Smooth cover for a stirrer's turning chuck, so that nothing on it can catch a sleeve. Heights are from the chuck's nose face.

- Fluted sleeve: 39 mm across, from 3.3 to 29 mm.
- Grip ring, which the guard turns with: underside at 29.5 mm; a 42.6 mm ridge up to 31 mm, sloping to 41 mm across at 33.5 mm; fluted above, up to 52 mm.
- Spindle shoulder with spanner flats: 25 mm across, from 52 to 57.5 mm.
- Fixed boss above: 38 mm across at 58.5 mm, widening to 55 mm at 64 mm.
- Tool shafts of 6 to 10 mm leave at the bottom. On a 6 mm shaft the jaws reach 5 mm below the nose.
- To work the chuck, users pull the guard down 60 mm. It must stay there on the shaft.
- Speed: up to 2,380 rpm.
- Washed with water and detergent.
- 3,000 a year.

Users take this cover off at every tool change, yet it must stay on at 2,380 rpm. I compression mould it in silicone of about 50 Shore A, which stretches over its seats and bears washing.

A 40.4 mm bead snaps over the ring's 42.6 mm ridge, stretching by 5%. Relaxed, its radius is 1.1 mm less than the ridge's. At full speed the wall sees 1,150 × 249² × 0.022² = 35 kPa. With a modulus near 2 MPa it swells by about 0.4 mm, so the bead stays caught. A ledge under the ring stops it from sliding up.

At the tip, a lip 0.7 mm thick has a 5.5 mm hole. It stretches over shafts of 6 to 10 mm, so the lowered guard stays put. The tip lies 10 mm below the nose, clear of the jaws.

The plain, round outside flares to 60 mm and ends at 58.5 mm, past the spanner flats.

The part in CadQuery (millimetres):

```python
"""Chuck guard. Z points up; the chuck's nose face lies at z = -71 (CHUCK_Z), and GRIP_Z and ridge_ramp count from that face."""

import math
import cadquery as cq

NOSE_Z = -19
CHUCK_L = 52
CHUCK_Z = NOSE_Z - CHUCK_L
SLEEVE_D = 39
GRIP_D = 41
GRIP_Z = 29.5
GUARD_RIM_D, GUARD_TOP, GUARD_D, GUARD_BAND_D, GUARD_WAIST_D, GUARD_TIP, GUARD_TIP_D = 60, -12.5, 46.4, 47, 43.2, -81, 12.4
RIDGE_D, RIDGE_H, RIDGE_RAMP, BEAD_D, BEAD_W = 42.6, 1.5, 18, 40.4, 1.5  # the guard's bead snaps over the grip ring's ridge
GUARD_HOLE, GUARD_LIP_T = 5.5, 0.7  # a thin lip stretches over shafts of 6 to 10, and holds the guard there while the chuck is worked


def turned(profile, rounds=()):
    """A body of revolution about Z from (radius, z) corners; rounds are (index of a corner, radius)."""
    section = cq.Sketch().polygon(profile + profile[:1])
    for k, radius in rounds:
        corner = cq.selectors.NearestToPointSelector((*profile[k], 0))
        section = section.reset().vertices(corner).fillet(radius)
    return cq.Workplane("XZ").placeSketch(section.reset()).revolve(360, (0, 0, 0), (0, 1, 0))


def ridge_ramp(r):
    """The height of the ramp above the grip ring's ridge, at radius r."""
    return GRIP_Z + RIDGE_H + (RIDGE_D / 2 - r) / math.tan(math.radians(RIDGE_RAMP))


rim, wide, band, waist, tip, hole, bead = (d / 2 for d in (GUARD_RIM_D, GUARD_D, GUARD_BAND_D, GUARD_WAIST_D, GUARD_TIP_D, GUARD_HOLE, BEAD_D))
grip, groove, clear = GRIP_D / 2 + 0.3, RIDGE_D / 2 + 0.1, SLEEVE_D / 2 + 0.3
step, catch, throat, heel, lip = CHUCK_Z + GRIP_Z, CHUCK_Z + ridge_ramp(bead), GUARD_TOP - 9, GUARD_TIP + 14, GUARD_TIP + GUARD_LIP_T
outside = [(hole, GUARD_TIP), (tip, GUARD_TIP), (waist - 0.3, heel), (waist, step - 3), (band, step - 1), (band, step + RIDGE_H), (wide - 0.2, catch), (wide, throat), (rim, GUARD_TOP)]
inside = [(rim - 2.2, GUARD_TOP), (grip + 0.3, throat), (grip, catch + 2 * BEAD_W), (bead, catch + BEAD_W), (bead, catch), (groove, CHUCK_Z + ridge_ramp(groove)), (groove, step),
          (clear, step), (clear - 0.3, heel + 0.6), (tip - 1, lip), (hole, lip)]

result = turned(outside + inside, [(2, 10), (7, 5), (10, 6), (17, 8)])
```
